A robot's spring balancer swings about 20° each way on two pins, and this one joins it to the turret; 3,000 a year. Measured from a 90 mm spot face on the turret's web, a 52 mm bore runs to 74 mm, the balancer's boss begins at 78 mm, and a sealed needle bearing, 40 mm inside and 20 mm long, fills the boss from there, in a seat 23 mm deep. The pin is put in from the spot face, with the balancer already in place. It carries half of the 28 kN spring force, always square to its axis, and needles run directly on it.

Needles running on the pin ask for a hard, smooth surface, so I turn it from 16MnCr5, case-harden it and grind both diameters.

The shank is 51.98 mm in the turret's bore and the journal 39.98 mm in the bearing. The larger shank lets the pin go in from one side, journal first. Its shoulder stops at 77.8 mm, 0.2 mm short of the boss, so it can't clamp the balancer. The journal ends at 98 mm, level with the bearing's end.

With 14 kN at the middle of the bearing, the root of the journal sees 14 × 10.2 = 143 N m, or 23 MPa.

An 86 mm head, 10 mm thick, seats on the spot face. Four M6 screws on a 70 mm circle hold it and keep the pin from turning; their heads are sunk 6 mm.

CAD program (FreeCAD, mm):

```python
"""Near trunnion pin."""

import math
import FreeCAD as App
import Part
from FreeCAD import Vector


def polar(radius, angle):
    return radius * math.cos(math.radians(angle)), radius * math.sin(math.radians(angle))


def circle_of(count, d, start=0):
    return tuple(polar(d / 2, start + k * 360 / count) for k in range(count))


LEAD_IN = 0.5
CLEARANCE = {4: 4.5, 5: 5.5, 6: 6.6, 8: 9, 10: 11, 12: 13.5, 16: 17.5, 20: 24}
COUNTERBORE = {5: 10, 6: 11, 8: 15, 10: 18, 12: 20, 16: 26, 20: 33}
PIN_PLAY = 0.02
END_PLAY = 0.2
WEB_Y = (62, 100)
BALANCER_Y = 280
CAN_BOSS_Y = 140
PIN_BEARING_BORE, PIN_BEARING_WIDTH = 40, 20
PIN_SHANK, PIN_HEAD, PIN_HEAD_THICK, PIN_SINK = 52, 86, 10, 6
PIN_THREAD, PIN_SPOTS = 6, circle_of(4, 70, 45)


def turned(profile):
    """A turned body about Z."""
    face = Part.Face(Part.makePolygon(profile + profile[:1]))
    return face.revolve(Vector(0, 0, 0), Vector(0, 0, 1), 360)


def drilled(body, z, thread, spots, depth, sink):
    """Clearance holes up from z through depth, counterbored by sink."""
    d, wide = CLEARANCE[thread], COUNTERBORE[thread]
    holes = []
    for x, y in spots:
        hole = Part.makeCylinder(d / 2, depth, Vector(x, y, z))
        holes.append(hole.fuse(Part.makeCylinder(wide / 2, sink, Vector(x, y, z))))
    return body.cut(holes)


def stepped(outside):
    """The profile of outside steps (diameter, from, to), with a lead-in on every outer edge."""
    points = [Vector(d / 2, 0, z) for d, *ends in outside for z in ends]
    points += [Vector(0, 0, outside[-1][2]), Vector(0, 0, outside[0][1])]
    profile = []
    for k, p in enumerate(points):
        back, on = points[k - 1] - p, points[(k + 1) % len(points)] - p
        edge = p.x > 0 and on.cross(back).y < 0 and min(back.Length, on.Length) > 2 * LEAD_IN
        profile += [p + v * (LEAD_IN / v.Length) for v in (back, on)] if edge else [p]
    return profile


def flanged_pin(*steps):
    """A hardened pin of steps (diameter, from, to) under a screwed head."""
    steps = [(d - PIN_PLAY, *ends) for d, *ends in steps]
    pin = turned(stepped([(PIN_HEAD, -PIN_HEAD_THICK, 0), *steps]))
    return drilled(pin, -PIN_HEAD_THICK, PIN_THREAD, PIN_SPOTS, PIN_HEAD_THICK, PIN_SINK).removeSplitter()


reach = BALANCER_Y - CAN_BOSS_Y - WEB_Y[0]

result = flanged_pin((PIN_SHANK, 0, reach - END_PLAY), (PIN_BEARING_BORE, reach - END_PLAY, reach + PIN_BEARING_WIDTH))
Part.show(result)
```
